Two ball valves steer the liquid in a piston burette, and each is a small capsule. You design its body: two per instrument, 4,000 a year.

The capsule drops into a pocket 8 mm across. A screw closes the pocket with its face 13.1 mm above the floor, and an O-ring 4 x 2 on the floor must be squeezed to 1.6 mm. One capsule stands seat down, the other seat up, so either end may meet the O-ring.

Inside are a 4 mm alumina ball, a spring 3.5 mm across and a retainer 4.86 mm across and 2.5 mm long, which is pressed in flush with the end. The closed ball's centre must lie 8.1 mm from that end. The flow lifts the ball by about 1.2 mm.

Up to 3.6 mL/s passes, at no more than 0.5 bar. The liquids include hydrochloric acid, sodium hydroxide, iodine, permanganate and bleach, and the valve is steamed at 121 °C.

Length matters most here, because it sets the squeeze on the O-ring: 13.1 - 1.6 = 11.5 mm. I form the body from borosilicate tube on a glass lathe, anneal it, then grind the ends and seat. Glass takes a fine ground seat for the ball and bears steam; after sodium hydroxide it must be rinsed.

The outside is 7.8 mm, 0.1 mm clear of the pocket all round. The bore is 4.8 mm, so the retainer presses in with 0.06 mm of grip. It leaves 5.5 mm² round the ball, and 3,640/5.5 gives about 0.66 m/s.

A 3 mm passage, 2 mm long, opens into a 60° cone. The ball touches the cone on a circle 3.46 mm across, between the passage's edge and the bore, so it seals on the ground face and not on a corner. Its centre is then 3.4 mm from the seat end and 8.1 mm from the other. Both ends are flat, with at least 1.5 mm of glass for the O-ring.

The part in FreeCAD (millimetres):

```python
"""Valve body."""

from math import radians, tan

import FreeCAD as App
import Part
from FreeCAD import Vector

PASSAGE_D = 3
VALVE_R = 3.9
VALVE_BORE_R = 2.4
VALVE_L = 11.5
SEAT_Z = 2
SEAT_ANGLE = radians(30)  # from the axis


def section(points):
    """A half section through z from (r, z) points."""
    corners = [Vector(r, 0, z) for r, z in points]
    return Part.Face(Part.makePolygon(corners + corners[:1]))


VALVE_IN = [(PASSAGE_D / 2, 0), (PASSAGE_D / 2, SEAT_Z), (VALVE_BORE_R, SEAT_Z + (VALVE_BORE_R - PASSAGE_D / 2) / tan(SEAT_ANGLE)), (VALVE_BORE_R, VALVE_L)]

body = section([*VALVE_IN, (VALVE_R, VALVE_L), (VALVE_R, 0)]).revolve(Vector(0, 0, 0), Vector(0, 0, 1), 360)

result = body
Part.show(result)
```
